This rail is the right-hand backbone of a small indoor delivery vehicle, and carries the pivot of its rocking wheel frame. Measure from the floor under the axle: x rearward, y right, z up, mm.

Fixed neighbours: floor plate, top at z 21.5, riveted at y 191, x ±50, ±125, ±200; bulkheads inside y 204.5, riveted at x ±224, z 48 and 115; a cross tie on top at z 141.5, riveted at x ±10, y 191; the front castor beam, ending at y 204.5, with M5 threads at x −252 and −268, z 75.

The 12 mm pivot pin at x 88, z 146 seats against y 207 and brings up to 300 N, acting at y 215.

Rocking about it by +1.5° (stop bush down) and −1.2° (stop bush up): a 10 mm stop bush at (−55, 45), which this rail must arrest; 10 mm rods at (55, 72) and (55, 120); a motor, x ±30, z 26 to 104. During assembly a 5 mm pin through frame and rail at (55, 56) holds the frame level.

Yearly need: 1,000.

The rail has to be stiff along its length, yet open for a motor in the middle. I laser cut it from 2.5 mm 5052-H32 and bend it to a channel 120 mm high and 474 mm long, with 25 mm flanges that take the rivets. No dedicated tool is needed.

A gap 70 mm wide, open at the bottom and reaching z 108, lets the motor in and leaves 5 mm on each side. The rods get 17 mm holes.

The stop bush runs in a slot 12 mm wide and 18.2 mm long, square to its lever from the pivot. The slot's ends set the two angles.

The pivot sits in an ear with a root 100 mm wide, between R8 reliefs where the top flange stops. Spread over that root, 300 N at 9.25 mm from the sheet's middle gives 2,775 / (100 x 2.5² / 6) = 27 MPa. The peak will be higher, and lies by the pin, which stands only 9.5 mm above the root. If a strip as wide as the ear's 32 mm tip carried it all, that would be 2,775 / (32 x 2.5² / 6) = 83 MPa, but 5052-H32 yields near 190 MPa.

In front, the web runs on as a tapering nose to the castor beam.

The part in OpenSCAD (millimetres):

```openscad
// Right side rail.

$fn = 96;

SHEET = 2.5;
FLANGE = 25;
RIVET_LINE = 16;
RIVET_HOLE = 4.2;
BASE_Z = 19;
BASE_T = 2.5;
FLOOR = BASE_Z + BASE_T;
RAIL_Y = 207;
RAIL_L = 474;
RAIL_H = 120;
NOSE_H = 60;
RAIL_RIVET_XS = [-200, -125, -50, 50, 125, 200];
MOTOR_GAP_W = 70;
MOTOR_GAP_Z = 108;
ROD_HOLE = 17;
BULKHEAD_X = 240;
CORNER_RIVET_ZS = [48, 115];
CROSS_TIE_RIVET_X = 10;
WHEEL_D = 112;
AXLE_Z = WHEEL_D / 2;
MOUNT_SCREW_X = 55;
MOUNT_SCREW_ZS = [72, 120];
RIGGING_HOLE = 5;
CASTOR_H = 70;
BEAM_X = 260;
BEAM_W = 28;
BEAM_T = 10;
BEAM_END_SCREWS = 16;
CHEEK_H = 22;
BEAM_Z = CASTOR_H + BEAM_T / 2;
PIVOT_X = 88;
PIVOT_Z = 146;
RAIL_EAR_R = 16;
RAIL_EAR_W = 100;
RELIEF_W = 16;
DROOP = 1.5;  // degrees: the drive wheels follow a hollow of 5 mm and a ridge of 4
BUMP = 1.2;
PIVOT_D = 12;
STOP_X = -55;
STOP_Z = 45;
STOP_SLOT_W = 12;
STOP_BUSH_D = 10;
AERIAL_AT = [-200, -192];  // the aerial stands on the left rail; in this one its hole stays empty
CLEAR_M5 = 5.5;
CLEAR_M6 = 6.6;
BOTH = [-1, 1];
FAR = 500;
eps = 0.01;

top = FLOOR + RAIL_H;
root = -RAIL_L / 2;
tip = -BEAM_X - BEAM_W / 2;
ear_z = top - 2 * SHEET;
lever = [PIVOT_X - STOP_X, PIVOT_Z - STOP_Z];
fall = norm(lever) * sin(DROOP);
rise = norm(lever) * sin(BUMP);

// Plain holes down through a flange whose upper face is at z.
module drill(z, points, diameter) {
    for (p = points)
        translate([p[0], p[1], z - SHEET - eps])
            cylinder(d = diameter, h = SHEET + 2 * eps);
}

module rounded(size, r) {
    translate([r, r])
        offset(r = r)
            square([size[0] - 2 * r, size[1] - 2 * r]);
}

// The section of the bent sheet: a web with a flange at top and bottom.
module bent() {
    translate([-RAIL_Y, FLOOR])
        intersection() {
            square([FLANGE, RAIL_H]);
            difference() {
                rounded([2 * FLANGE, RAIL_H], 2 * SHEET);
                translate([SHEET, SHEET])
                    rounded([2 * FLANGE, RAIL_H - 2 * SHEET], SHEET);
            }
        }
}

// A flat piece in the plane of the web, drawn in x and z.
module in_web() {
    translate([0, SHEET - RAIL_Y, 0])
        rotate([90, 0, 0])
            linear_extrude(SHEET)
                children();
}

// A cut square to the web, drawn in x and z.
module through_web() {
    rotate([90, 0, 0])
        linear_extrude(FAR)
            children();
}

module ear_relief() {
    translate([PIVOT_X, ear_z]) {
        translate([-RAIL_EAR_W / 2 - RELIEF_W, 0])
            square([RAIL_EAR_W + 2 * RELIEF_W, FLANGE]);
        for (s = BOTH)
            translate([s * (RAIL_EAR_W + RELIEF_W) / 2, 0])
                circle(d = RELIEF_W);
    }
}

// A round tip whose flanks run straight down to the web.
module ear() {
    hull() {
        translate([PIVOT_X, PIVOT_Z])
            circle(RAIL_EAR_R);
        translate([PIVOT_X - RAIL_EAR_W / 2, ear_z - eps])
            square([RAIL_EAR_W, eps]);
    }
}

module nose() {
    difference() {
        hull() {
            offset(r = 4)
                offset(delta = -4)
                    polygon([
                        [root, BEAM_Z - NOSE_H / 2],
                        [root, BEAM_Z + NOSE_H / 2],
                        [tip, BEAM_Z + CHEEK_H / 2],
                        [tip, BEAM_Z - CHEEK_H / 2]
                    ]);
            translate([root, BEAM_Z - NOSE_H / 2])
                square([eps, NOSE_H]);
        }
        for (s = BOTH)
            translate([-BEAM_X - s * BEAM_END_SCREWS / 2, BEAM_Z])
                circle(d = CLEAR_M5);
    }
}

module stop_slot() {
    translate([STOP_X, STOP_Z])
        rotate(atan2(lever[1], lever[0]))
            translate([0, (rise - fall) / 2])
                hull()
                    for (s = BOTH)
                        translate([0, s * (STOP_BUSH_D + rise + fall - STOP_SLOT_W) / 2])
                            circle(d = STOP_SLOT_W);
}

module web_openings() {
    translate([-MOTOR_GAP_W / 2, -MOTOR_GAP_Z])
        rounded([MOTOR_GAP_W, 2 * MOTOR_GAP_Z], 6);
    stop_slot();
    for (z = MOUNT_SCREW_ZS)
        translate([MOUNT_SCREW_X, z])
            circle(d = ROD_HOLE);
    translate([PIVOT_X, PIVOT_Z])
        circle(d = PIVOT_D + 0.1);
    // a pin through mount and rail holds the bogie level while it is screwed together
    translate([MOUNT_SCREW_X, AXLE_Z])
        circle(d = RIGGING_HOLE);
    for (s = BOTH, z = CORNER_RIVET_ZS)
        translate([s * (BULKHEAD_X - RIVET_LINE), z])
            circle(d = RIVET_HOLE);
}

// Its nose carries the front castor beam, an ear of its web the bogie's pivot,
// and the ends of a slot stop the bogie.
module left_side_rail() {
    difference() {
        union() {
            difference() {
                rotate([90, 0, 90])
                    linear_extrude(RAIL_L, center = true)
                        bent();
                // the top flange stops short of the ear, with a relief on each side
                through_web() ear_relief();
            }
            in_web() ear();
            in_web() nose();
        }
        through_web() web_openings();
        drill(FLOOR + SHEET, [for (x = RAIL_RIVET_XS) [x, RIVET_LINE - RAIL_Y]], RIVET_HOLE);
        drill(top, [for (s = BOTH) [s * CROSS_TIE_RIVET_X, RIVET_LINE - RAIL_Y]], RIVET_HOLE);
        drill(top, [AERIAL_AT], CLEAR_M6);
    }
}

mirror([0, 1, 0])
    left_side_rail();
```
